A cart wheel contains its own motor and gears. Design the turning lid that closes the hub on the cart's side and carries one of its two bearings; 100 a year.

Datum: wheel axis and tyre mid-plane, z outward from the cart.

- Aluminium drum: end face at z = −36, outside diameter 214, bore 184; six M4 threads, 11.5 deep, on a 195 mm circle.
- Ball bearing 17 × 40 × 12, from z = −53 to −41, put in from the drum side.
- Shaft seal 17 × 32 × 5, from z = −59 to −54.
- Encoder ring, 48 to 64 mm in diameter and 2 thick, its reading face at z = −36.
- Standing parts inside the hub reach z = −35.5; a fixed wall outside stands at z = −65.
- Radial load on the bearing: 900 N with shocks. The hub may warm by 40 K.
- No dust or splashed water may enter.

Bearing, seal and drum must share one axis, so I turn the lid from a 6061-T6 billet, with spigot, bearing seat and seal bore in one chucking. It is anodised outside its fits.

A 183.9 mm spigot centres it in the drum, and a 6 mm flange takes six M4 screws. A groove in the spigot leaves 1.6 mm for a 2 mm O-ring: 20 % squeeze.

The bearing seat is 39.98 mm. Aluminium grows away from steel by about 0.019 mm over 40 mm and 40 K, so 0.02 mm of interference just holds a ring of full size. The press fit alone is not enough, though: within N7 the seat may reach 39.992 mm, and the ring may measure 39.989 mm. That pair starts with 0.003 mm of play, has 0.022 mm when warm, and the ring would creep in its seat. So the ring must also be bonded in with bearing retaining compound. A shoulder at z = −53 stops the bearing, and the 32 mm seal bore lies behind it. The boss around both is 52 mm in diameter and ends at z = −59, 6 mm from the fixed wall.

Between boss and flange the web is 4 mm thick. Its inner face at z = −38 seats the encoder ring and leaves 2.5 mm to the standing parts.

The part in OpenSCAD (millimetres):

```openscad
// Hub lid.

$fn = 360;

CLEAR_4 = 4.5;  // clearance holes
LID_SCREW_R = 97.5;
LID_SCREWS = 6;
O_RING_Z = -32.5;
O_RING_GROOVE = [90.4, 2.65];
HUB_SEAT_R = 19.99;  // 40 N7, for bearings with C3 play: this middle size grips a full-size ring up to 43 K of warming
LID_OUT = [[25, -59], [26, -58], [26, -42], [102.5, -42], [103.5, -41], [103.5, -36], [91.95, -36], [91.95, -29.6], [91.35, -29]];
LID_IN = [[16.5, -59], [16, -58.5], [16, -53], [HUB_SEAT_R, -53], [HUB_SEAT_R, -38.6], [20.6, -38], [86, -38], [86, -29]];
RING_R = 91.95;
eps = 1;

// Half the section of a turned piece.
module section(outside, inside) {
    polygon(concat(outside, [for (i = [len(inside) - 1 : -1 : 0]) inside[i]]));
}

module hub_lid() {
    difference() {
        rotate_extrude()
            difference() {
                section(LID_OUT, LID_IN);
                translate([O_RING_GROOVE[0], O_RING_Z - O_RING_GROOVE[1] / 2])
                    square([RING_R + eps - O_RING_GROOVE[0], O_RING_GROOVE[1]]);
            }
        for (k = [0 : LID_SCREWS - 1])
            rotate([0, 0, 360 * k / LID_SCREWS])
                translate([LID_SCREW_R, 0, -42 - eps])
                    cylinder(d = CLEAR_4, h = 6 + 2 * eps);
    }
}

hub_lid();
```
